A shaft-mounted encoder has its own bearings, so its body must be kept from turning without being forced out of line. The shaft's tail may run out by 0.03 mm, and heat moves it a little lengthwise.

Two fixed posts, with M3 threads, stand 37 mm left and right of the axis; their tops are the datum. The encoder's body has two flats, 24 mm above and below the axis, each with an M2 thread 17.3 mm behind the datum. The body is up to 49 mm across from about 10 mm behind the datum, and a fixed hub 43 mm across reaches to 8.5 mm. For setting the signal's phase, the body should turn at least 3° each way before it is locked. It works near 100 °C for 20,000 hours; 10,000 are needed a year.

The link must be stiff in rotation and soft in every other direction, which thin folded strip does well. It is blanked and folded from 0.3 mm stainless 301 spring strip.

A flat ring, 53 mm inside and 61 mm outside, lies round the encoder's front end, 8.5 mm behind the posts' tops. Two arms, 8 mm wide, fold back along the flats and bend up and down. Two legs, 12 mm wide, fold forward to the posts and bend left and right. The ring itself gives along the shaft. Turning loads each strip across its width, where it is stiff.

The feet have 3.4 mm slots that allow 4° each way for phasing. Bends have a 1.2 mm inside radius, four times the thickness, and the blank lies askew on the strip so that no bend runs along the grain. The spring forces are still to be measured.

The part in CadQuery (millimetres):

```python
"""Encoder tether. z from the ring's front. The arms that hold the encoder give in y, the legs on the posts in x, the ring along the shaft; all are stiff against turning."""

import math
import cadquery as cq

JOINT_AT = 150.5  # behind the motor's mounting face, like ENCODER_AT and TETHER_AT; POST_TOP counts from here
POST_R = 37
POST_TOP = 16.5
COVER_HOLE = 3.4
ENCODER_AT, TETHER_AT = 175.2, 175.5
TETHER_THICK, TETHER_BEND, TETHER_D, TETHER_BORE, TETHER_SLOT_ARC = 0.3, 1.2, 61, 53, 8
TETHER_ARM, TETHER_LEG, TETHER_LEG_R, TETHER_FOOT_R, TETHER_CORNER = 8, 12, 32.2, 41, 1
TETHER_SCREW_AT = 9.1
M2_HOLE = 2.2
ENCODER_FLATS = 48
ENCODER_FLOOR = 11.3
TETHER_ARM_END, TETHER_HOLE_AT = (ENCODER_AT + z - TETHER_AT for z in (ENCODER_FLOOR, TETHER_SCREW_AT))
TETHER_DROP, TETHER_SLOT = TETHER_AT - JOINT_AT - POST_TOP, POST_R * math.radians(TETHER_SLOT_ARC)


def tether_blank(arm_end, leg_end):
    """The ring with two arms inward along y and two legs outward along x, up to those distances from the axis."""
    arm_root = TETHER_BORE / 2 + 1
    arm_middle = (arm_end + arm_root) / 2
    arms = (
        cq.Workplane("XY")
        .pushPoints([(0, arm_middle), (0, -arm_middle)])
        .rect(TETHER_ARM, arm_root - arm_end)
        .extrude(TETHER_THICK)
    )
    return (
        cq.Workplane("XY")
        .circle(TETHER_D / 2)
        .extrude(TETHER_THICK)
        .union(cq.Workplane("XY").rect(2 * leg_end, TETHER_LEG).extrude(TETHER_THICK))
        .cut(cq.Workplane("XY").circle(TETHER_BORE / 2).extrude(TETHER_THICK))
        .union(arms)
        .edges("|Z")
        .filter(lambda e: abs(e.Center().y) > 1 and min(abs(math.hypot(e.Center().x, e.Center().y) - d / 2) for d in (TETHER_D, TETHER_BORE)) < 0.01)
        .fillet(0.5)
    )


arm_root, leg_root = TETHER_BORE / 2 - 0.9, TETHER_D / 2 + 0.3
flat = ENCODER_FLATS / 2
outer_bend = TETHER_BEND + TETHER_THICK

arm = (
    cq.Workplane("YZ")
    .moveTo(arm_root, 0)
    .lineTo(flat + outer_bend, 0)
    .tangentArcPoint((flat, outer_bend), relative=False)
    .lineTo(flat, TETHER_ARM_END)
    .lineTo(flat + TETHER_THICK, TETHER_ARM_END)
    .lineTo(flat + TETHER_THICK, outer_bend)
    .tangentArcPoint((flat + outer_bend, TETHER_THICK), relative=False)
    .lineTo(arm_root, TETHER_THICK)
    .close()
    .extrude(TETHER_ARM / 2, both=True)
)
leg = (
    cq.Workplane("XZ")
    .moveTo(leg_root, 0)
    .lineTo(TETHER_LEG_R - TETHER_BEND, 0)
    .tangentArcPoint((TETHER_LEG_R, -TETHER_BEND), relative=False)
    .lineTo(TETHER_LEG_R, outer_bend - TETHER_DROP)
    .tangentArcPoint((TETHER_LEG_R + outer_bend, -TETHER_DROP), relative=False)
    .lineTo(TETHER_FOOT_R, -TETHER_DROP)
    .lineTo(TETHER_FOOT_R, TETHER_THICK - TETHER_DROP)
    .lineTo(TETHER_LEG_R + outer_bend, TETHER_THICK - TETHER_DROP)
    .tangentArcPoint((TETHER_LEG_R + TETHER_THICK, outer_bend - TETHER_DROP), relative=False)
    .lineTo(TETHER_LEG_R + TETHER_THICK, -TETHER_BEND)
    .tangentArcPoint((TETHER_LEG_R - TETHER_BEND, TETHER_THICK), relative=False)
    .lineTo(leg_root, TETHER_THICK)
    .close()
    .extrude(TETHER_LEG / 2, both=True)
)

tether = tether_blank(arm_root, leg_root)
for strip in (arm, leg):
    tether = tether.union(strip).union(strip.rotate((0, 0, 0), (0, 0, 1), 180))
tether = tether.edges("(|Y and >Z) or (|Z and (<X or >X))").fillet(TETHER_CORNER)

screw_holes = (
    cq.Workplane("XZ")
    .center(0, TETHER_HOLE_AT)
    .circle(M2_HOLE / 2)
    .extrude(ENCODER_FLATS, both=True)
)
post_slots = (
    cq.Workplane("XY", origin=(0, 0, -TETHER_DROP))
    .pushPoints([(POST_R, 0), (-POST_R, 0)])
    .slot2D(TETHER_SLOT + COVER_HOLE, COVER_HOLE, 90)
    .extrude(TETHER_THICK)
)

result = tether.cut(screw_holes).cut(post_slots)
```
